Job: close the underside of a racing quadcopter, clamp its four arms from below and give the battery a flat seat.

From the centre, x across and y along, the arms lie on the 45 degree diagonals, 8.5 to 14 mm wide, with their heels 17.5 mm out. One M3 screw per arm enters from below at (±18.4, ±18.4). In full thrust each arm's root presses down with up to 70 N.

Other screws hang above this plate, with heads 5.7 mm across that end 0.35 mm over it. Those at (±10, ±10) must come out downward without taking this plate off. Those at (0, ±13) need access for a 2 mm key. Those at (±10, ±25.5) should stay open to a driver. A 12 mm strap crosses over the plate at its middle. Nothing may stand more than 0.3 mm below the battery face. Quantity: 500 a year.

The battery face decides the fastening: countersunk M3 screws, whose heads stand 0.2 mm proud. A 6 mm countersink at 90 degrees goes 1.4 mm deep, so 2 mm of sheet is enough. The plate is routed on the countersunk side, in one setting: from phenolic laminate for fit samples, from carbon and epoxy laminate for sale.

It touches only the arms. A spacer or a rim against the parts above could take the clamping force from an arm cut from thin sheet; without one, each screw grips its own arm. Four lobes run out under the arms past the screws.

Holes of 6 mm let the 5.7 mm heads at (±10, ±10) drop through, and 3.2 mm holes pass the key at (0, ±13). The ends are notched clear of the outer heads. Four vents lighten the middle. Phenolic bears the thrust but not a hard crash, so it serves for fit samples only. The plates that are sold need carbon and epoxy sheet, which is still to be tested there.

The model, in CadQuery:

```python
"""Bottom plate. Bears on the four arms alone, so that each screw clamps its own arm whatever the sheet's thickness. The battery's strap passes over it."""

import math

import cadquery as cq

PLATE_T = 2
ARM_ANGLE = 45
ARM_SCREW_R = 26
CENTRE_SCREW_Y = 13
STACK_PITCH = 20  # of the screws at (±10, ±10), which hold the boards
M3_CLEAR = 3.2
SUNK_D = 6
HEAD_ROOM_D = 6
BOTTOM_WAIST = (15.7, 9, 7)
BOTTOM_LOBE = [(25.4, -7.4, 6), (32.8, -4.6, 5), (32.4, 3.8, 5)]  # along and across the arm
BOTTOM_END = [(7.4, 20.6, 1.6), (6, 23, 1.5)]  # notched round the standoff screws
VENT_R = 1.5
BOTTOM_SIDE_VENT = [(x, y, VENT_R) for x, y in ((2.2, 0), (6.6, -4.6), (10.2, -2.8), (10.2, 2.8), (6.6, 4.6))]
BOTTOM_END_VENT = [(x, y, VENT_R) for x, y in ((0, 1.7), (6, 7.7), (-6, 7.7))]


def quarters(x, y):
    return [(x, y), (-x, y), (-x, -y), (x, -y)]


def on_arm(along, across=0):
    """A point of the rear left arm, in the frame's plan."""
    c, s = math.cos(math.radians(ARM_ANGLE)), math.sin(math.radians(ARM_ANGLE))
    return along * c - across * s, along * s + across * c


ARM_SCREWS = quarters(*on_arm(ARM_SCREW_R))
CENTRE_SCREWS = [(0, CENTRE_SCREW_Y), (0, -CENTRE_SCREW_Y)]
STACK = quarters(STACK_PITCH / 2, STACK_PITCH / 2)


def both_sides(half):
    """The corners of a half on +x, then those of its mirror image."""
    return half + [(-x, *rest) for x, *rest in reversed(half)]


def four_sides(quarter):
    return both_sides([(x, -y, r) for x, y, r in reversed(quarter)] + quarter)


def outline(corners):
    """A sketch with straight sides, each corner rounded to its own radius."""
    points = [(x, y) for x, y, _ in corners]
    shape = cq.Sketch().polygon(points + points[:1])
    for x, y, radius in corners:
        shape = shape.reset().vertices(cq.selectors.NearestToPointSelector((x, y, 0))).fillet(radius)
    return shape.reset()


lobe = [(*on_arm(x, y), r) for x, y, r in BOTTOM_LOBE]
plate = (
    cq.Workplane("XY")
    .placeSketch(outline(four_sides([BOTTOM_WAIST, *lobe, *BOTTOM_END])))
    .extrude(PLATE_T)
)
vents = (
    cq.Workplane("XY")
    .placeSketch(outline(BOTTOM_SIDE_VENT), outline(BOTTOM_END_VENT))
    .extrude(PLATE_T)
)
plate = plate.cut(vents).cut(vents.rotate((0, 0, 0), (0, 0, 1), 180))
plate = (
    plate.faces("<Z")
    .workplane(origin=(0, 0, 0))
    .pushPoints(ARM_SCREWS)
    .cskHole(M3_CLEAR, SUNK_D, 90)
)

# A stack screw comes out through its hole, and a key reaches each centre screw
plate = plate.faces(">Z").workplane(origin=(0, 0, 0)).pushPoints(STACK).hole(HEAD_ROOM_D)
plate = plate.faces(">Z").workplane(origin=(0, 0, 0)).pushPoints(CENTRE_SCREWS).hole(M3_CLEAR)

result = plate
```
